The wiring of a countertop cooker is laid by hand through openings in the underside of its hollow base. Each opening then has to be shut against splashes, insects and fingers, and opened again for repairs.

- The opening is 170 × 52 mm with 10 mm corner radii, in flat 1.5 mm sheet. Its centre is the datum.
- Two M4 threads lie on the long centre line, 95 mm to each side of the centre.
- The flat around the opening allows 216 × 77 mm. Feet and walls stand beyond it.
- The counter is 50 mm below, and wet.
- The only load is loose cable resting on the part.
- Four openings to a machine, so 4,800 a year.

Nothing here needs stiffness or a fold, so a flat blank does the job. It is laser-cut from 1.2 mm stainless steel 304, which stands the wet counter without paint.

The blank measures 206 × 68 mm. At the ends it laps the opening by 18 mm, because the threads lie 10 mm outside the opening's edge and the metal must go on beyond them. That leaves 8 mm from each hole's centre to the end. Along the sides, where there are no screws, 8 mm of lap is enough to keep splashes and fingers out, and the blank still clears the neighbouring walls.

The two holes are 4.5 mm, ordinary clearance for M4. The corners are rounded to 8 mm, so they don't catch a hand that reaches under the machine.

The model, in OpenSCAD:

```openscad
// Sole cover.

$fn = 96;
eps = 0.1;

SKIN = 1.2;
CLEAR_4 = 4.5;  // clearance hole, ISO 273 medium
HAND_HOLE = [170, 52];  // in the sole, for laying the harness
HAND_LAP = [18, 8];  // the cover's overlap
HAND_SCREWS = [for (way = [1, -1]) [way * (HAND_HOLE[0] / 2 + 10), 0]];
CORNER = 8;


module rectangle_rounded(size, r) {
    offset(r = r)
        square([size[0] - 2 * r, size[1] - 2 * r], center = true);
}

// Round holes through the skin.
module pierce(points, d) {
    for (p = points)
        translate([p[0], p[1], -eps])
            cylinder(d = d, h = SKIN + 2 * eps);
}


difference() {
    linear_extrude(height = SKIN)
        rectangle_rounded(HAND_HOLE + 2 * HAND_LAP, CORNER);
    pierce(HAND_SCREWS, CLEAR_4);
}
```
